- Housing over a small servo and belt pulley on the left of a welding arm's elbow.
- Datum: the elbow's flat left face, where the elbow axis crosses it. F is forward, D down, L out from the face.
- Motor: 60 square, axis along F at D 162, L 40, from F 91 to F 197. Its plug rises to D 121.
- Its mounting plate: F 197 to 209, out to L 71; feet from D 113 to D 221. The pulley ends at F 230.
- M5 threads in the face: (F 228, D 121), (F 160, D 211), (F 226, D 211).
- A separate 3 mm back plate, cut to the cover's outline, lies on the face.
- The forearm's gear unit starts at F 260.
- Spatter, dust; the arm swings close to the work.
- Yearly: 40.

The arm swings near the work, so the cover follows the drive closely and has no sharp corners. It runs from F 78 to F 252, 8 mm short of the gear unit, and from D 66 to D 233 at its fullest. It reaches L 84. With a 3 mm wall that leaves a few millimetres beyond the mounting plate, least at its lower corner.

The height changes along the length: the shape is fullest below the mounting plate and draws in at the front. Its ends are rounded by 8 and 14 mm.

The three screws go down wells inside the shell. Their heads sit 8 mm above the elbow's face, where they clamp 5 mm of cover and the 3 mm back plate, so 16 mm screws are long enough.

Curved walls with inner wells would need a mould that 40 a year can't repay. Sintered PA12 takes this shape directly, and it is painted.

CAD program (build123d, mm):

```python
"""J4 cover. The origin lies on the elbow axis, 114 to the right of the brief's datum, with X right, Y back and Z up: F is -Y, D is -Z and L is -X - 114."""

import math
from bisect import bisect
from collections import namedtuple
from itertools import accumulate
from build123d import *

UP, DOWN, RIGHT, LEFT, BACK, FRONT = (Vector(v) for v in [(0, 0, 1), (0, 0, -1), (1, 0, 0), (-1, 0, 0), (0, 1, 0), (0, -1, 0)])
ON = (Align.CENTER, Align.CENTER, Align.MIN)
CLEARANCE = {3: 3.4, 4: 4.5, 5: 5.5, 6: 6.6, 8: 9, 10: 11, 12: 13.5, 16: 17.5, 20: 22}
COUNTERBORE = {3: 6, 4: 8, 5: 10, 6: 11, 8: 14, 10: 18, 12: 20}
SHELL = 3  # wall of the printed covers
CHEST_X = -114
J4_COVER_ROWS = [(78, -198, -60, -220, -66, (6, 3), -160), (135, -198, -60, -230, -70, (6, 3), -160), (195, -195, -60, -233, -86, (6, 3), -160), (252, -186, -60, -226, -112, (5, 3), -160)]
Holes = namedtuple("Holes", "spots way d depth kind through sink pitch runout", defaults=[0, 0])  # way points out of the metal


def clear(spots, way, screw, depth, sunk=0):
    return Holes(spots, way, CLEARANCE[screw], depth, "drill", True, (COUNTERBORE[screw], sunk) if sunk else None)


def facing(at, way):
    return Plane(origin=at, x_dir=BACK if abs(way.X) > 0.99 else RIGHT if abs(way.X) < 0.01 else UP, z_dir=way)


def cutter(*points):
    """What a tool takes away under a face, from its outline (diameter, depth)."""
    return Solid.revolve(Face(Wire.make_polygon([(d / 2, 0, -z) for d, z in [(0, 0), *points, (0, points[-1][1])]])), 360, Axis.Z)


def drill(*patterns):
    holes = []
    for h in patterns:
        mouth, tip = [(h.d, 0)], []
        if h.kind == "countersink":
            mouth = [(h.sink[0], 0), (h.d, (h.sink[0] - h.d) / 2)]
        elif h.sink:
            mouth = [(h.sink[0], 0), h.sink, (h.d, h.sink[1])]
        if h.kind == "tap" and not h.through:
            tip = [(h.d - h.pitch, h.depth + k * h.pitch) for k in (0, 2)]
        elif h.runout:
            tip = [(h.d, h.depth + h.runout)]
        elif h.kind == "ream" and not h.through:
            tip = [(h.d - 0.2, h.depth + k) for k in (0, 1)]
        hole = cutter(*mouth, (h.d, h.depth), *tip)
        holes += [facing(spot, h.way) * hole for spot in h.spots]
    if holes:
        add(holes, mode=Mode.SUBTRACT)


def section(x, y0, y1, z0, z1, n, mid, slope, side):
    """The outline across X at x: y0 to y1 wide at height mid, z0 to z1 high. n: 2 an ellipse, 3 full, 6 nearly square; (above, below) if they differ. Both halves lean in from mid by slope, the draft."""
    y, half, edges = (y0 + y1) / 2, (y1 - y0) / 2, []
    for high, power in zip((z1 - mid, z0 - mid), n if isinstance(n, tuple) else (n, n)):
        if abs(high) < 1e-6:
            edges.append(Edge.make_line((x, y1, mid), (x, y0, mid)))
            continue
        lean = min(slope * abs(high), 0.6 * half)
        turns = [k * math.pi / 400 for k in range(401)]
        rise = [abs(math.sin(t)) ** (2 / power) if 0 < k < 400 else 0 for k, t in enumerate(turns)]
        fine = [Vector(x, y + (half - lean * r) * math.copysign(abs(math.cos(t)) ** (2 / power), math.cos(t)), mid + high * r) for t, r in zip(turns, rise)]
        run = [0, *accumulate((b - a).length for a, b in zip(fine, fine[1:]))]
        spots = [(bisect(run, s := run[-1] * k / 12) - 1, s) for k in range(1, 12)]
        points = [fine[0], *(fine[i] + (fine[i + 1] - fine[i]) * ((s - run[i]) / (run[i + 1] - run[i])) for i, s in spots), fine[-1]]
        ways = [Vector(0, -lean, way * high).normalized() * (run[-1] / 12) for way in (1, -1)]
        edges.append(Edge.make_spline(points, ways, parameters=list(range(13)), scale=False))
    return Wire([edges[side < 0], Edge.make_line((x, y0, mid), (x, y1, mid))] if side else edges)


def rounded(s, depth, how):
    """Rows that close the end s over depth: a "dome", a barrel about "y" or "z" (which narrows at its tip, for draft), or "flat" with an edge of that radius."""
    x, y0, y1, z0, z1, n, mid = s
    y, out = (y0 + y1) / 2, []
    for f in (0.12, 0.2, 0.3, 0.4, 0.5, 0.6, 0.7, 0.8, 0.87, 0.93, 0.97, 0.99, 1):
        fy, fz = {"dome": (f, f), "y": (1, f), "z": (f, 1 - (1 - f) ** 4 * 1.3), "flat": (1, 1)}[how]
        edge = abs(depth) * (1 - f) * (how == "flat")
        out.append((x + depth * (1 - math.sqrt(1 - f * f)), y + (y0 - y) * fy + edge, y + (y1 - y) * fy - edge, mid + (z0 - mid) * fz + edge, mid + (z1 - mid) * fz - edge, n, mid))
    return out


def even(rows):
    """Rows at even steps, on curves that pass through the given ones and never overshoot them: a loft through uneven sections bulges."""
    flat = [(*r[:5], *(r[5] if isinstance(r[5], tuple) else (r[5], r[5])), r[6]) for r in rows]
    steps = [math.hypot(b[0] - a[0], max(abs(v - u) for u, v in zip(a[1:5], b[1:5]))) for a, b in zip(flat, flat[1:])]
    rates = [[(v - u) / h for u, v in zip(a, b)] for a, b, h in zip(flat, flat[1:], steps)]
    slopes = [rates[0], *([2 * p * q / (p + q) if p * q > 0 else 0 for p, q in zip(a, b)] for a, b in zip(rates, rates[1:])), rates[-1]]
    out, count = [], min(max(round(sum(steps) / 15), 20), 40)
    for i in range(count):
        s, k = i * sum(steps) / (count - 1), 0
        while k < len(steps) - 1 and s > steps[k]:
            s, k = s - steps[k], k + 1
        t, h = s / steps[k], steps[k]
        r = [(1 + 2 * t) * (1 - t) ** 2 * a + t * (1 - t) ** 2 * h * p + t * t * (3 - 2 * t) * b + t * t * (t - 1) * h * q for a, b, p, q in zip(flat[k], flat[k + 1], slopes[k], slopes[k + 1])]
        out.append((*r[:5], (r[5], r[6]), r[7]))
    return out


def laid(rows, wall, start, end, past):
    rows = [(*r[:5], r[5] if len(r) > 5 else 2.5, r[6] if len(r) > 6 else (r[3] + r[4]) / 2) for r in rows]
    if wall:
        slope = lambda k, i: (rows[min(k + 1, len(rows) - 1)][i] - rows[max(k - 1, 0)][i]) / (rows[min(k + 1, len(rows) - 1)][0] - rows[max(k - 1, 0)][0])
        rows = [(r[0], *(r[i] + wall * math.hypot(1, slope(k, i)) * (1 if i % 2 else -1) for i in range(1, 5)), *r[5:]) for k, r in enumerate(rows)]
    for way, how in ((1, start), (-1, end)):
        first, rest = (rows[0], rows[1:]) if way > 0 else (rows[-1], rows[-2::-1])
        first = (first[0] + way * (wall if how else -past * bool(wall)), *first[1:])
        rows = ((rounded(first, way * max(how[0] - wall, 1), how[1]) if how else [first]) + rest)[::way]
    return even(rows)


def body(rows, wall=0.0, start=None, end=None, side=0, past=1.0, draft=1.5, at=Plane.XY):
    """A smooth solid along X through rows (x, y0, y1, z0, z1, n, mid); n and mid may be left off; mid = z0 (a flat bottom) is for solid bodies with square or dome ends only.
    start, end: (depth, "dome", "y", "z" or "flat") closes that end inside the first or last x, round or with an edge radius, and the next row lies further in than depth; None cuts it square and leaves it open.
    With wall: the room inside, which runs past an open end. side: 1 or -1 gives only what lies above or below mid; a room then reaches 1 past it, so that a half shell is the one less the other. at: where X, Y and Z lie."""
    rows = [(*r[:6], r[6] - side * bool(wall)) for r in laid(rows, wall, start, end, past)]
    near = [(rows[max(k - 1, 0)], rows[min(k + 1, len(rows) - 1)]) for k in range(len(rows))]
    steep = [min(math.hypot(1, max(abs(b[1] - a[1]), abs(b[2] - a[2])) / (b[0] - a[0])), 4) for a, b in near]
    return Solid.make_loft([at * section(*r, math.tan(math.radians(draft)) * s, side) for r, s in zip(rows, steep)])


COVER_GRIP = 8  # under the head of a cover's screw


def screw_wells(spots, way, length, skin):
    """Tubes from a cover's outside down to the seats of its screws."""
    with BuildPart(mode=Mode.PRIVATE) as wells:
        with Locations(*[facing(spot, way) for spot in spots]):
            Cylinder(7.5, length, align=ON)
        add(skin, mode=Mode.INTERSECT)
    add(wells.part)
    drill(well_holes(spots, way, length))


def well_holes(spots, way, length):
    return clear([spot + way * length for spot in spots], way, 5, length, length - COVER_GRIP)


FORWARD = Plane((0, 0, 0), FRONT, UP)
J4_COVER_SCREWS = [Vector(CHEST_X, y, z) for y, z in ((-228, -121), (-160, -211), (-226, -211))]
J4_COVER_L = CHEST_X - J4_COVER_ROWS[0][1]


def j4_hood(wall, x=CHEST_X - SHELL):
    with BuildPart() as hood:
        add(body(J4_COVER_ROWS, wall, (8, "flat"), (14, "flat"), draft=0, at=FORWARD))
        split(bisect_by=Plane.YZ.offset(x), keep=Keep.BOTTOM)
    return hood.part


with BuildPart() as cover:
    add(j4_hood(0))
    add(j4_hood(SHELL, CHEST_X), mode=Mode.SUBTRACT)
    screw_wells(J4_COVER_SCREWS, LEFT, J4_COVER_L, j4_hood(SHELL / 2))

result = cover.part
```
